We need a spacer for the knee of a walking robot, one on each side of the joint. It keeps the shin centred between the two thigh plates and passes the hinge pin's load into the plate.

Take the plate's inner face as zero. The plate is 8 mm thick and has an 18.00 mm hole. A hardened pin of 14.98 mm runs through it. The shin's aluminium flank lies 8.0 mm from the plate; set flush in that flank is a needle bearing with a steel outer ring of 23 mm. Around the pin there is room for 34 mm.

The shin swings through 145° at up to 390°/s and rubs on the spacer with light side loads. The pin loads each plate with 4.6 kN at worst. Grease is present, but nobody will renew it often. We build 120 a year.

One piece can do both jobs: a collar that fills the gap, and a spigot that lines the plate's hole. It is turned from phosphor bronze, because its face rubs on both aluminium and a steel bearing ring with little grease.

The spigot is 18.03 mm in the 18.00 mm hole, so it is pressed in and stays put. It is 8 mm long, the full thickness of the plate. At 4.6 kN the pin presses on 15 × 8 mm of bronze with 38 MPa; the plate sees 32 MPa over the wider spigot. The 15.03 mm bore closes by up to 0.03 mm when the spigot is pressed in, and still leaves the pin 0.02 mm.

The collar is 7.9 mm long, which leaves 0.1 mm to the shin. Its 28 mm outside reaches 2.5 mm past the bearing's ring all round, so it bears on the flank and also keeps the bearing from creeping out. Chamfers of 0.4 mm lead the spigot in and take the edge off the rubbing face.

The model, in CadQuery:

```python
"""Thrust spacer."""

import cadquery as cq

SIDE_PLAY = 0.1
LEAD_IN = 0.4
PRESS = 0.03


def sleeve_seat(pin):
    return pin + 3


def make_sleeve(pin, outside, length, plate=0):
    """A spacer; with a plate's thickness, it has a spigot that is pressed into that plate and lines the pin's hole."""
    bore, spigot, end = pin + PRESS, sleeve_seat(pin) + PRESS, length - SIDE_PLAY
    sleeve = cq.Workplane("XY").circle(outside / 2).extrude(end).edges("%CIRCLE").chamfer(LEAD_IN)
    if plate:
        sleeve = sleeve.union(
            cq.Workplane("XY", origin=(0, 0, -plate))
            .circle(spigot / 2)
            .extrude(plate + end / 2)
            .faces("<Z")
            .edges()
            .chamfer(LEAD_IN)
        )
    return (
        sleeve.faces(">Z")
        .workplane(origin=(0, 0, end))
        .hole(bore)
        .edges(cq.selectors.RadiusNthSelector(0))
        .chamfer(0.3)
    )


FORK, THIGH_INSIDE, THIGH_PLATE = 30, 38, 8  # half width of hip yoke and knee; half gap of the plates
THIGH_PIN = 15

# pin, outside, length, the plate that it is pressed into
result = make_sleeve(THIGH_PIN, 28, THIGH_INSIDE - FORK, THIGH_PLATE)
```
